- The hinge pin on which a robot's tool flips through 90 degrees, about a million swings a year.
- It sits in two aluminium side plates, 10 mm thick, inner faces 79 mm apart, with 16.00 mm bores.
- Between them the tool's block swings on two oil-soaked bronze bushes, 16 mm bore and 16 mm long, one close against each side plate.
- Load: 1760 N across the pin, shared by the bushes.
- It has to go in from one side at final assembly, come out again for new bushes, and never walk out by itself.
- 60 a year. Warm, dry air above a mould.

Wear decides the material, not strength. Each bush passes 880 N to a side plate about 13 mm away, which makes 11.6 N m, or 29 MPa in a 16 mm pin. But a million swings on bronze want a hard, smooth surface. So it is C45 bright bar, turned, hardened to 50 HRC, ground and blackened.

The diameter is 15.96 mm. The 0.04 mm of play lets the pin slide through both plates and both bushes by hand.

A circlip at each end keeps it in, and either one comes off for service. The grooves are 15.2 mm in diameter and 1.1 mm wide. Their inner sides are 99 mm apart, the distance over the side plates, so they lie outside the loaded length. Beyond them 2.4 mm of pin remains at each end, which makes 106 mm in all. The ends have 0.8 mm chamfers to lead into the bushes.

CAD program (FreeCAD, mm):

```python
"""Flip pin."""

import FreeCAD as App
import Part
from FreeCAD import Vector

AXLE_TIP = 3.5
CIRCLIPS = {20: (19, 1.2, 1.3), 16: (15.2, 1, 1.1)}  # DIN 471: groove, thickness, groove width
FORK_GAP = 79
FORK_T = 10
PIVOT_D = 16
PIVOT_PLAY = 0.04

PIVOT_GRIP = FORK_GAP + 2 * FORK_T

(groove, _, width), r, end = CIRCLIPS[PIVOT_D], (PIVOT_D - PIVOT_PLAY) / 2, PIVOT_GRIP + 2 * AXLE_TIP
pin = Part.makeCylinder(r, end)
pin = pin.makeChamfer(0.8, [e for e in pin.Edges if isinstance(e.Curve, Part.Circle)])
for z in (AXLE_TIP - width, end - AXLE_TIP):
    ring = Part.makeCylinder(PIVOT_D, width, Vector(0, 0, z))
    ring = ring.cut(Part.makeCylinder(groove / 2, width, Vector(0, 0, z)))
    pin = pin.cut(ring)

result = pin
Part.show(result)
```
